A direct-drive gimbal motor (0.1 N m peak) needs its rotating shell, 18,000 a year; z runs along the axis from the fixed housing's back. It holds a magnet ring of 28 mm outside diameter from z = 7.1 to 14.1 and a pressed 6 mm shaft, clears windings that end at z = 15.1, is pressed home on a shim round the shaft that ends at z = 15.4, and drives a link at z = 18 that has a 9 mm centring hole and three M2 screws at 9.5 mm radius and 0, 115 and 245°, reaching 2.5 mm in. The housing is 34 mm across and ends at z = 5.8, where a 1.5 mm pin at 15.7 mm radius stands up to z = 8.3 and must stop the rotor when it lies at -8° and at 148° from the first screw; dust should stay out.

The magnets must run true to the shaft, so both seats are turned in one chucking. 6061 is light and machines cleanly.

The magnet seat is 28.06 mm, with a ledge at z = 14.1 that sets the ring's height. The web starts at z = 15.4, 0.3 mm above the windings, and is 2.6 mm thick, just enough for the 2.5 mm of screw. A spigot of 8.92 mm centres the link and lengthens the grip on the shaft to 4.3 mm.

The body is 30 mm across, but the pin runs outside that. A 33 mm flange at the rim therefore carries a milled notch, open to the outside, whose ends meet the pin at the two given angles. The rim stops at z = 6.1, 0.3 mm above the housing, so it doesn't rub. A gap of 0.5 mm would let in grains of up to 0.5 mm, and the air gap between magnets and stator is only 0.4 mm, so the largest could jam the motor. The gap of 0.3 mm stops grains too big for the air gap, though finer dust still gets in.

CAD program (CadQuery, mm):

```python
"""Axis rotor."""

import math
import cadquery as cq


def polar(radius, *angles):
    return [(radius * math.cos(math.radians(a)), radius * math.sin(math.radians(a))) for a in angles]


UNIT_L = 18
ROTOR_D = 30
UNIT_WEB_Z = 5.8
UNIT_STATOR_Z = 7.1
UNIT_STATOR_H = 7
UNIT_RING_D = 28
UNIT_SHAFT_D = 6
ROTOR_WEB_Z = 15.4
SPIGOT_D = 9
SPIGOT_L = 1.7
UNIT_SCREW_ANGLES = (0, 115, 245)  # uneven, so that a unit fits only with its stops the right way round
ROTOR_SCREWS = polar(9.5, *UNIT_SCREW_ANGLES)
STOP_R = 15.7
STOP_PIN_D = 1.5
STOP_FLANGE_D = 33
STOP_TOP = 8.3
NOTCH_W = 2
UNIT_TRAVEL = (32, 188)

ROTOR_RIM, SPIGOT_END = UNIT_WEB_Z + 0.3, UNIT_L + SPIGOT_L  # the gap under the rim is narrower than the motor's air gap of 0.4, to stop grains that could jam it
ROTOR_OUTSIDE = [(STOP_FLANGE_D / 2 - 0.2, ROTOR_RIM), (STOP_FLANGE_D / 2, ROTOR_RIM + 0.2), (STOP_FLANGE_D / 2, STOP_TOP), (ROTOR_D / 2, STOP_TOP), (ROTOR_D / 2, UNIT_L - 0.4),
                 (ROTOR_D / 2 - 0.4, UNIT_L), (SPIGOT_D / 2 - 0.04, UNIT_L), (SPIGOT_D / 2 - 0.04, SPIGOT_END - 0.3), (SPIGOT_D / 2 - 0.34, SPIGOT_END)]
ROTOR_INSIDE = [(UNIT_RING_D / 2 + 0.3, ROTOR_RIM), (UNIT_RING_D / 2 + 0.03, ROTOR_RIM + 0.3), (UNIT_RING_D / 2 + 0.03, UNIT_STATOR_Z + UNIT_STATOR_H), (13.2, UNIT_STATOR_Z + UNIT_STATOR_H),
                (13.2, ROTOR_WEB_Z), (UNIT_SHAFT_D / 2 - 0.015, ROTOR_WEB_Z), (UNIT_SHAFT_D / 2 - 0.015, SPIGOT_END)]
NOTCH_PLAY = math.degrees((NOTCH_W - STOP_PIN_D) / 2 / STOP_R)
NOTCH_ENDS, NOTCH_FLOOR = (180 - UNIT_TRAVEL[1] + NOTCH_PLAY, 180 - UNIT_TRAVEL[0] - NOTCH_PLAY), STOP_TOP + 0.2

notch = (
    cq.Workplane("XZ")
    .moveTo(STOP_R, (ROTOR_RIM + NOTCH_FLOOR) / 2)
    .rect(NOTCH_W, NOTCH_FLOOR - ROTOR_RIM)
    .revolve(NOTCH_ENDS[1] - NOTCH_ENDS[0], (0, 0), (0, 1))
    .rotate((0, 0, 0), (0, 0, 1), NOTCH_ENDS[0])
)
notch_ends = (
    cq.Workplane("XY", origin=(0, 0, ROTOR_RIM))
    .pushPoints(polar(STOP_R, *NOTCH_ENDS))
    .circle(NOTCH_W / 2)
    .extrude(NOTCH_FLOOR - ROTOR_RIM)
)

rotor = (
    cq.Workplane("XZ")
    .polyline(ROTOR_OUTSIDE + ROTOR_INSIDE[::-1])
    .close()
    .revolve(360, (0, 0), (0, 1))
    .cut(notch)
    .cut(notch_ends)
    .copyWorkplane(cq.Workplane("XY", origin=(0, 0, UNIT_L)))
    .pushPoints(ROTOR_SCREWS)
    .hole(2, 4.4)
)

result = rotor
```
